A steel tube, 28 mm across, runs through a running robot's torso and carries ballast. It lies under two hangers, each 24 mm long, and a lower half must hold it up against each hanger; four are needed a year. The datum is the tube's axis. The hanger's lower face is 0.5 mm above the axis, with M6 threads 20 mm to each side. Tube, ballast and instruments weigh 22 kg and press down with three times their weight when the robot lands, shared by the two holders. The tube must neither turn nor slide. When the robot hangs from the tube, the load goes up into the hanger.

Friction has to hold the tube, so the two halves must never touch each other. The cap's upper face stops 0.5 mm below the axis. With the hanger's own 0.5 mm that leaves a 1 mm gap, and the M6 screws clamp the tube alone.

A landing presses each cap with 22 × 9.81 × 3 / 2 = 320 N. The thinnest place is 5 mm under the tube, 24 mm long. As a beam between the screws it sees 320 × 40 / 4 = 3200 N mm, or 32 MPa, which is little for 6061. The screws' own pull bends the cap far more. At 1 N m an M6 screw pulls with some 800 N, and the two make 1600 × 40 / 4 = 16000 N mm, or 160 MPa, where 6061-T6 yields at about 240. The 10 N m that is usual for M6 would ruin the cap. With a friction of 0.15, 800 N a screw lets each holder grip the tube with 4 × 800 × 0.15 = 480 N, and both together with over four times the weight of the 22 kg. So their tightening torque has to be set by test, starting at 1 N m, and threadlocker must keep such lightly drawn screws from working loose.

The cap is a block of 56 × 18.5 × 24 mm with a 28 mm trough, milled from plate. Two plain 6.6 mm holes take the screws from below, where a key reaches them. Their edges stay 2.7 mm clear of the trough.

CAD program (CadQuery, mm):

```python
"""Bar cap. The origin is on the tube's axis; z runs along the tube and y points up."""

import cadquery as cq

CLEAR = {2.5: 2.9, 3: 3.4, 4: 4.5, 5: 5.5, 6: 6.6, 8: 9}
BAR_D = 28
CLAMP_W = 24

CLAMP_BOLTS = (-20, 20)
CLAMP_GAP, CLAMP_CAP = 0.5, 19


def make_bar_cap():
    bar = cq.Workplane("XY").circle(BAR_D / 2).extrude(CLAMP_W / 2, both=True)
    return (
        cq.Workplane("XY")
        .center(0, -(CLAMP_CAP + CLAMP_GAP) / 2)
        .rect(56, CLAMP_CAP - CLAMP_GAP)
        .extrude(CLAMP_W / 2, both=True)
        .edges("|Z")
        .fillet(2)
        .cut(bar)
        .faces("<Y")
        .workplane(origin=(0, 0, 0))
        .pushPoints([(x, 0) for x in CLAMP_BOLTS])
        .hole(CLEAR[6])
    )


result = make_bar_cap()
```
